The drive box at the right end of an 18 kg changeover switch has to be fixed to a cabinet's steel plate. This bracket does it. x counts from the first pole's middle, y from the switch's middle, depth from the plate.

- The box's back is at depth 16. It reaches to x = 387 and from y = −90 to 82, with 5.5 mm holes at x = 353.5, y = ±55.
- Two screw heads, 9.5 mm across, stand 4 mm behind it at x = 377.5, y = 70 and −78.
- M8 screws enter the plate at x = 381, y = 90 and −101, tightened from the front past the box.
- The worst load is a hand's 250 N, down on the handle's end at x = 461, depth 249. As the switch's other end is held at x = −30.5, 250 × 492 / 411.5 = 299 N of it come here. With half the weight, this draws the upper hole forward with (299 × 233 + 90 × 109) / 110 = 723 N.

Indoor cabinet. Yearly need: 3,000.

A Z section suits this place. The flange points left behind the box and the foot points right to the M8 screws. In a U, the foot would lie 11 mm behind the flange and cover the M5 screws that go in from the back. The web, at x = 368, passes between those screws and the box's own screw heads.

It is 2.5 mm DC01, laser cut, folded and powder coated; 3,000 a year need no special tool. The flange is 150 mm high, but the upper screw pulls only 13 mm from the web. On that way its load spreads over about 9.5 + 2 × 13 = 36 mm, and the stress is 723 × 13 / (36 × 2.5² / 6) = 251 MPa, well above the 140 MPa at which the softest DC01 yields. In DC01 the flange can thus stay bent after a hard pull on the handle. Before the bracket is made, its steel must change to S355MC, also 2.5 mm thick, which yields at 355 MPa and takes the same folds.

Above and below the box the web continues to the foot's ends. It is 23 mm high beside the upper slot and 13 mm beside the lower, and keeps the foot from bending there. Beside the flange its edge drops 7 mm, to free the bend. The 9.5 mm slots are open to the right and allow for errors in the drilled plate.

CAD program (build123d, mm):

```python
"""Right bracket."""

from math import radians, sin, tan
from build123d import *

CLEAR = {3: 3.2, 4: 4.5, 5: 5.5, 6: 6.6}  # ISO 273 clearance holes
PLATE = 2.5  # brackets and frame plates
BRACKET_HALF, SLOT, SLOT_Y = 112, 9.5, 90  # open slots for M8 socket cap screws ISO 4762, turned with a long 6 mm key
RIGHT_FOOT, RIGHT_WEB, RIGHT_SLOT, RIGHT_HORN = 390, 368, 381, (7, 29)
RIGHT_FLANGE, RIGHT_FLANGE_HALF, FLANGE_RELIEF = 24, 75, 7
RIGHT_DROP = 11  # the lower right slot lies so much lower, where a socket passes under the drive box
SHAFT_X, SHAFT_Y = 301.5, -10
BOX_BOTTOM = -80
BOX_TOP = 92
BOX_BACK = 16
BRACKET_SCREWS = [(52, s * 55 - SHAFT_Y) for s in (1, -1)]


def outline(corners, plane=Plane.XY):
    """A sketch through corners (x, y), or (x, y, radius) where they are rounded."""
    if sum(a[0] * b[1] - b[0] * a[1] for a, b in zip(corners, corners[1:] + corners[:1])) < 0:
        corners = corners[::-1]
    turns = []
    for before, corner, after in zip(corners[-1:] + corners, corners, corners[1:] + corners[:1]):
        point, radius = Vector(corner[:2]), sum(corner[2:])
        back, on = (Vector(before[:2]) - point).normalized(), (Vector(after[:2]) - point).normalized()
        half = radians(back.get_angle(on)) / 2
        crown = point + (back + on).normalized() * (radius / sin(half) - radius) if radius else point
        turns.append([point + back * radius / tan(half), crown, point + on * radius / tan(half)] if radius else [point])
    edges = []
    for turn, following in zip(turns, turns[1:] + turns[:1]):
        if len(turn) > 1:
            edges.append(Edge.make_three_point_arc(*turn))
        if (following[0] - turn[-1]).length > 1e-6:
            edges.append(Edge.make_line(turn[-1], following[0]))
    with BuildSketch(plane) as sketch:
        add(Face(Wire(edges)))
    return sketch.sketch


def oblong(x0, x1, y0, y1, radius=0):
    return [(x0, y0, radius), (x1, y0, radius), (x1, y1, radius), (x0, y1, radius)]


def folded(path, thickness, radius=None):
    """The section of sheet whose middle follows a path with square bends."""
    ways = [(Vector(b) - Vector(a)).normalized() for a, b in zip(path, path[1:])]
    sides = {1: [], -1: []}
    for k, point in enumerate(path):
        near = ways[max(k - 1, 0):k + 1]
        turn = near[0].cross(near[-1]).Z
        for side, corners in sides.items():
            corner = Vector(point) + sum((Vector(-w.Y, w.X) for w in near), Vector()) * side * thickness / 2
            bend = (radius or thickness) + (thickness if turn * side < 0 else 0)
            corners.append((corner.X, corner.Y, bend if turn else 0))
    return sides[1] + sides[-1][::-1]


def prism(corners, start, end, plane=Plane.XY, mode=Mode.ADD):
    extrude(outline(corners, plane.offset(start)), amount=end - start, dir=plane.z_dir, mode=mode)


def cut(corners, start, end, plane=Plane.XY):
    prism(corners, start, end, plane, Mode.SUBTRACT)


def boss(diameter, start, end, spots=((0, 0),), plane=Plane.XY, draft=0, mode=Mode.ADD):
    """Round bodies along the plane's normal, which narrow from start to end by the draft."""
    length = abs(end - start)
    places = [plane.location * Pos(x, y, (start + end) / 2) * Rot(180 * (end < start), 0, 0) for x, y in spots]
    with Locations(*places):
        if draft:
            Cone(diameter / 2, diameter / 2 - length * tan(radians(draft)), length, mode=mode)
        else:
            Cylinder(diameter / 2, length, mode=mode)


def bore(diameter, start, end, spots=((0, 0),), plane=Plane.XY, draft=0):
    boss(diameter, start, end, spots, plane, draft, Mode.SUBTRACT)


def bracket(foot, web, flange, depth, half, side_view):
    """A foot on the mounting face, a web with the outline side_view (Y, Z), and a flange at the given depth."""
    root = [(foot, PLATE / 2), (web, PLATE / 2)]
    prism(folded([*root, (web, max(c[1] for c in side_view))], PLATE), -BRACKET_HALF, BRACKET_HALF + RIGHT_DROP, Plane.XZ)
    prism(side_view, web - 30, web + 30, Plane.YZ, Mode.INTERSECT)
    prism(folded([*root, (web, depth - PLATE / 2), (flange, depth - PLATE / 2)], PLATE), -half, half, Plane.XZ)


def open_slots(x, edge, ys):
    bore(SLOT, 0, PLATE, [(x, y) for y in ys])
    for y in ys:
        cut(oblong(x, edge, y - SLOT / 2, y + SLOT / 2), 0, PLATE)


over, under, relief, (tip, horn) = BOX_TOP + SHAFT_Y + 0.5, BOX_BOTTOM + SHAFT_Y - 0.5, BOX_BACK - FLANGE_RELIEF, RIGHT_HORN
side_view = [(BRACKET_HALF, 0), (BRACKET_HALF, tip, 1), (over, horn, 0.5), (over, relief, 1),
             (under, relief, 1), (under, BOX_BACK, 0.5), (-BRACKET_HALF - RIGHT_DROP, tip, 1), (-BRACKET_HALF - RIGHT_DROP, 0)]
with BuildPart() as part:
    bracket(RIGHT_FOOT, RIGHT_WEB, RIGHT_WEB - RIGHT_FLANGE, BOX_BACK, RIGHT_FLANGE_HALF, side_view)
    open_slots(RIGHT_SLOT, RIGHT_FOOT, (SLOT_Y, -SLOT_Y - RIGHT_DROP))
    bore(CLEAR[5], BOX_BACK - PLATE, BOX_BACK, [(SHAFT_X + x, SHAFT_Y + y) for x, y in BRACKET_SCREWS])

result = part.part
```
